A blower's motor is cooled by a fan on the rear end of its shaft. We need the cover that guards this fan and leads its air forward along the motor's fins. Positions are along the shaft, measured rearward from the rear face of the motor frame.

- Fan: Ø212, from 56 to 94 mm, turning at 2,900 rpm. It draws air from behind.
- Frame: fins reach Ø248 and end at the datum. Eight fins at the corners reach Ø261, but stand that high only up to 3 mm ahead of the datum. The air must leave forward, all round them.
- Fixing points: four lugs, 90° apart, reaching Ø257.8, each with a radial M4 thread at 11 mm.
- No 12 mm test finger may reach the fan from behind.
- Room: 135 mm radius, because a silencer passes alongside; no further back than 152 mm, where the inlet flange ends.
- Dusty workshops, -15 to 40 °C, running all day.
- 3,000 a year.

The cover has to pass air freely and stop a 12 mm finger. It is a round shell, so I deep-draw it from 1 mm DC01, a soft drawing steel, and paint it. The blank is about 420 mm across for a Ø260 shell, a ratio of 1.6, which one draw can manage. Corner radii of 8 and 10 mm let the sheet flow.

The inside is Ø258, so it slips over the lugs and leaves 5 mm outside the Ø248 fins for air. The mouth laps 2 mm over the frame. It can lap no further, for it stops about 0.9 mm behind the eight corner fins; there the air leaves between the fins. Four Ø5 holes take the M4 screws.

The shell is 122 mm long, which puts the grille 25 mm behind the blades. Its 48 slots are 7 mm wide, too narrow for the finger, and together open about 104 cm². They lie in two rings, with webs of about 5 mm at their closest. I pierce them after drawing, since slots cut in the blank would stretch.

The model, in FreeCAD:

```python
"""Fan cover.

z = 0 is the mouth, 2 mm ahead of the frame's rear face, and z runs rearward.
HOOD_FRONT and HOOD_SCREW_AT are places along the shaft, counted so that the frame's rear face is at 432.
"""

from math import atan2, degrees, radians, sin, tan

import FreeCAD as App
import Part
from FreeCAD import Vector

CLEAR = {4: 5, 5: 5.5, 6: 6.6, 8: 9, 10: 11}
HOOD_R, HOOD_T, HOOD_FRONT, HOOD_L, HOOD_CONE, HOOD_END_R, HOOD_SCREW_AT = 130, 1, 430, 122, 34, 106, 443
GRILLE, GRILLE_W = ((40, 24, 16), (76, 36, 32)), 7  # radius, length and number of slots
ORIGIN, AXIS = Vector(0, 0, 0), Vector(0, 0, 1)


def lean(height, angle):
    return abs(height) * tan(radians(angle))


def rounding(before, corner, after, radius):
    """Start, middle and end of the arc that rounds a corner."""
    a = (before - corner).normalize()
    b = (after - corner).normalize()
    half = a.getAngle(b) / 2
    reach = radius / tan(half)
    middle = corner + (a + b).normalize() * (radius / sin(half) - radius)
    return corner + a * reach, middle, corner + b * reach


def hood_form(inset):
    """The fan cover as a solid, that far inside its outer skin."""
    slope = degrees(atan2(HOOD_R - HOOD_END_R, HOOD_CONE))
    rim = Vector(HOOD_R - inset, 0, 0)
    shoulder = Vector(HOOD_R - inset, 0, HOOD_L - HOOD_CONE - lean(inset, slope / 2))
    end = Vector(HOOD_END_R - lean(inset, 45 - slope / 2), 0, HOOD_L - inset)
    top = Vector(0, 0, HOOD_L - inset)

    lower = rounding(rim, shoulder, end, 8 - inset)
    upper = rounding(shoulder, end, top, 10 - inset)
    profile = Part.Wire([
        Part.makeLine(ORIGIN, rim),
        Part.makeLine(rim, lower[0]),
        Part.Arc(*lower).toShape(),
        Part.makeLine(lower[2], upper[0]),
        Part.Arc(*upper).toShape(),
        Part.makeLine(upper[2], top),
        Part.makeLine(top, ORIGIN),
    ])
    return Part.Face(profile).revolve(ORIGIN, AXIS, 360)


cover = hood_form(0).cut(hood_form(HOOD_T))

cuts = []
for r, length, count in GRILLE:
    slot = Part.makeBox(length, GRILLE_W, HOOD_T, Vector(r - length / 2, -GRILLE_W / 2, HOOD_L - HOOD_T))
    slot = slot.makeFillet(3, [e for e in slot.Edges if e.BoundBox.ZLength > HOOD_T / 2])
    cuts += [slot.rotated(ORIGIN, AXIS, i * 360 / count) for i in range(count)]

screw = Part.makeCylinder(CLEAR[4] / 2, 6, Vector(HOOD_R - 3, 0, HOOD_SCREW_AT - HOOD_FRONT), Vector(1, 0, 0))
cuts += [screw.rotated(ORIGIN, AXIS, a) for a in range(0, 360, 90)]

result = cover.cut(cuts)
Part.show(result)
```
